The front of a servo drive has red digits, keys and a setup socket. They need a cover that flips up, stays where it is left, and lets the lit digits be read when shut.

The hinge axis is level, 2.4 mm in front of the panel and 3.2 mm below the housing's top edge. The panel has two knuckles on it, each 4 mm wide and rounded to 2.2 mm, with their middles 19.7 mm left and right of centre. Spring pins, 2 × 6 mm, join them to the cover in 2.05 mm holes, driven in from the sides.

Cover the panel for 22.7 mm to each side and down to 39.2 mm below the axis. A warning lamp starts 42 mm below it and must stay visible. The keys stand 1.5 mm proud and the socket 2.5 mm. The housing is 50 mm wide. Allow 10 mm in front. The cover must open by at least 110 degrees and survive a parcel drop. 20,000 a year.

Smoked polycarbonate lets red digits through, hides the rest, and takes knocks that would crack acrylic. It is injection moulded, with a slide for each hinge hole.

The window is 49 × 43 mm and ends just above the lamp. It stands 7.5 mm in front of the panel. With a wall of 1.5 mm, this leaves 3.5 mm over the socket and 4.5 mm over the keys. All edges are bevelled, so a sleeve slides off.

At the pins the side walls thicken to 2.5 mm, which gives each pin 2.4 mm of hold and leaves 0.3 mm beside the knuckle. The window weighs about 5 g, a moment of only 1 N mm, so the sprung pins' friction can hold it at any angle.

The top edge is rounded to 2.2 mm about the axis and turns without touching the panel. Two notches clear the knuckles by 0.15 mm a side. The 29 degree top bevel comes to rest on the housing's edge at about 120 degrees.

The model, in build123d:

```python
"""Display window, drawn in place: x runs from the housing's left side, y rearward from the panel's face,
and z upward from the housing's underside, 185 mm below its top edge."""

from functools import cache
from math import radians, tan
from build123d import *

SHUT_OFF = 3  # the lean of faces at which a mould's halves meet
WIDTH = 50
HEIGHT = 185
WINDOW_W, WINDOW_Z0, WINDOW_Z1, WINDOW_OUT, WINDOW_SKIRT, WINDOW_T = 49, 141, 184, 7.5, 4, 1.5
WINDOW_BEVELS = (3, 2.5, 6)  # sides, top, bottom
WINDOW_AXIS = (-2.4, 181.8)
KNUCKLE_R = 2.2
KNUCKLE_W = 4
HINGE_HOLE = 2.05
HINGE_CHEEK = 2.5
TOP_BEVEL = 29


def slope(degrees):
    return tan(radians(degrees))


def outline(corners):
    """A sketch through corners (x, y) or (x, y, radius)."""
    with BuildSketch(mode=Mode.PRIVATE) as sketch:
        with BuildLine():
            Polyline([c[:2] for c in corners], close=True)
        make_face()
        for radius in {c[2] for c in corners if len(c) > 2 and c[2]}:
            spots = [Vector(*c[:2]) for c in corners if c[2:] == (radius,)]
            fillet([v for v in sketch.vertices() if any((Vector(v) - s).length < 1e-4 for s in spots)], radius)
    face = sketch.sketch_local.face()
    return face if face.normal_at().Z > 0 else -face


def rod(d, length, at, along=(0, 0, 1), draft=0):
    """A cylinder, or with draft a cone that narrows, from a point along a direction."""
    plane = Plane(at, z_dir=along)
    return Solid.make_cone(d / 2, d / 2 - length * slope(draft), length, plane) if draft else Solid.make_cylinder(d / 2, length, plane)


def side(x):
    """The plane of y and z at x, which looks toward +x."""
    return Plane.YZ.offset(x)


def front(y):
    """The plane of x and z at y, which looks toward the viewer."""
    return Plane.XZ.offset(-y)


def rectangle(u, v, width, height, radius=0):
    return [(u + su * width / 2, v + sv * height / 2, radius) for su, sv in ((-1, -1), (1, -1), (1, 1), (-1, 1))]


WINDOW_X0 = (WIDTH - WINDOW_W) / 2
KNUCKLE_X = WINDOW_X0 + HINGE_CHEEK + 0.3


def window_body(wall):
    """The window's outside, or with a wall the room inside it."""
    sides, top, bottom = WINDOW_BEVELS
    x0, x1, z0, z1 = WINDOW_X0 + wall, WIDTH - WINDOW_X0 - wall, WINDOW_Z0 + wall, WINDOW_Z1 - wall
    rows = [(-0.2 + bool(wall), 0, 0, 0), (-WINDOW_SKIRT + 0.4 * wall, 0.07, 0.07, 0.07), (wall - WINDOW_OUT, sides - 0.6 * wall, top - 0.6 * wall, bottom - 0.75 * wall)]
    with BuildPart() as part:
        loft([front(y) * outline([(x0 + s, z0 + b, 0.5), (x1 - s, z0 + b, 0.5), (x1 - s, z1 - t, 0.5), (x0 + s, z1 - t, 0.5)]) for y, s, t, b in rows], ruled=True)
    return part.part


@cache
def hinge_holes():
    """They run right through the knuckles, so that a pin can be driven out."""
    return [rod(HINGE_HOLE, KNUCKLE_X + KNUCKLE_W + 0.1, (x, *WINDOW_AXIS), (way, 0, 0)) for x, way in ((0, 1), (WIDTH, -1))]


def knuckle_notches():
    (y, z), play = WINDOW_AXIS, 0.15
    floor, low = WINDOW_T - WINDOW_OUT, z - KNUCKLE_R - play
    with BuildPart() as part:
        with BuildSketch(front(floor)):
            with Locations((WIDTH / 2, (low + HEIGHT) / 2)):
                with GridLocations(WIDTH - 2 * KNUCKLE_X - KNUCKLE_W, 0, 2, 1):
                    Rectangle(KNUCKLE_W + 2 * play, HEIGHT - low)
        extrude(amount=floor - 1, taper=-SHUT_OFF)
    return part.part


y, z = WINDOW_AXIS
r = KNUCKLE_R
start = y - r * slope(TOP_BEVEL / 2)
with BuildPart() as part:
    add(window_body(0))
    with BuildPart(mode=Mode.SUBTRACT):
        add(window_body(WINDOW_T))
        for x0, x1 in ((0, WINDOW_X0 + HINGE_CHEEK), (WIDTH - WINDOW_X0 - HINGE_CHEEK, WIDTH)):  # thicker cheeks at the pins
            extrude(front(1) * outline(rectangle((x0 + x1) / 2, z + 1, x1 - x0, 2 * r + 2)), WINDOW_OUT + 1, taper=-0.6, mode=Mode.SUBTRACT)
    add(hinge_holes(), mode=Mode.SUBTRACT)
    # the top is rounded about the hinge; its bevel comes to rest on the shell's edge, and is notched for the knuckles
    top = [(start - 6, z + r - 6 * slope(TOP_BEVEL)), (start, z + r, r - 0.01), (y + r, z + r, r - 0.01), (y + r, z), (1, z), (1, HEIGHT), (start - 6, HEIGHT)]
    extrude(side(0) * outline(top), WIDTH, mode=Mode.SUBTRACT)
    add(knuckle_notches(), mode=Mode.SUBTRACT)

result = part.part
```
